This crank swings through 80°, and so turns the push of a toy gripper's slider into the movement of one jaw. It joins three parallel 2 mm pins: from the fixed pivot on the handle, the driving rod's pin lies 14.0 mm away and the jaw's pin 29.6 mm away, with 25.0 mm between those two. The first two pins are held in this crank, while the jaw brings its own pin, on which the crank turns. Loads in the crank's plane reach 8 N from the rod and 10 N at the jaw, the handle lies directly below and the jaw directly above, and 40,000 a year go to indoor use with some damp.

With layers above and below, the crank has to be flat. It is cut by laser from 2.5 mm plywood, and a turned-over copy serves the other side.

Two arms meet at the driving pin: a short one, 7 mm wide, to the handle's pivot, and a long one, 5.2 mm wide, to the jaw. The face grain is best laid along the long arm, the thinner of the two. At the jaw's pin 1.5 mm of wood remains on each side of the hole, so 10 N along the arm gives 10 / (2 × 1.5 × 2.5) = 1.3 MPa there.

The holes for the held pins are 1.9 mm, and the one that turns is 2.2 mm. The driving pin's hole sits 1 mm and 0.5 mm inside the crossing of the arms' centre lines. On the crossing itself, the rounded outer corner would leave 1.4 mm of wood; here it leaves 2.5 mm.

The model, in build123d:

```python
"""L rod. The origin is the crossing of the arms' centre lines; the handle's pivot is at L_HEAD_HOLE."""

from build123d import *

PLY = 2.5  # basswood plywood, as sold for model kits
PIN_D = 2
TIGHT_HOLE, RUNNING_HOLE = PIN_D - 0.1, PIN_D + 0.2  # each pin is pressed into one of its two layers, and the other turns on it
SHORT_ARM, SHORT_WIDTH, LONG_ARM, LONG_WIDTH = 15, 7, 25.5, 5.2
ELBOW_OUTER_R, ELBOW_INNER_R = 4.5, 4
L_HEAD_HOLE, L_ELBOW_HOLE, L_HEEL_HOLE = Vector(SHORT_ARM, 0), Vector(1, -0.5), Vector(0, -LONG_ARM)


def corners_at(sketch, *points):
    return [sketch.vertices().sort_by_distance(Vector(point))[0] for point in points]


short, long = SHORT_WIDTH / 2, LONG_WIDTH / 2
with BuildPart() as rod:
    with BuildSketch() as outline:
        Polygon((-long, short), (-long, -LONG_ARM), (long, -LONG_ARM), (long, -short), (SHORT_ARM, -short), (SHORT_ARM, short), align=None)
        fillet(corners_at(outline, (-long, short)), ELBOW_OUTER_R)
        fillet(corners_at(outline, (long, -short)), ELBOW_INNER_R)
        with Locations(L_HEAD_HOLE):
            Circle(short)
        with Locations(L_HEEL_HOLE):
            Circle(long)
            Circle(RUNNING_HOLE / 2, mode=Mode.SUBTRACT)
        with Locations(L_HEAD_HOLE, L_ELBOW_HOLE):
            Circle(TIGHT_HOLE / 2, mode=Mode.SUBTRACT)
    extrude(amount=PLY)

result = rod.part
```
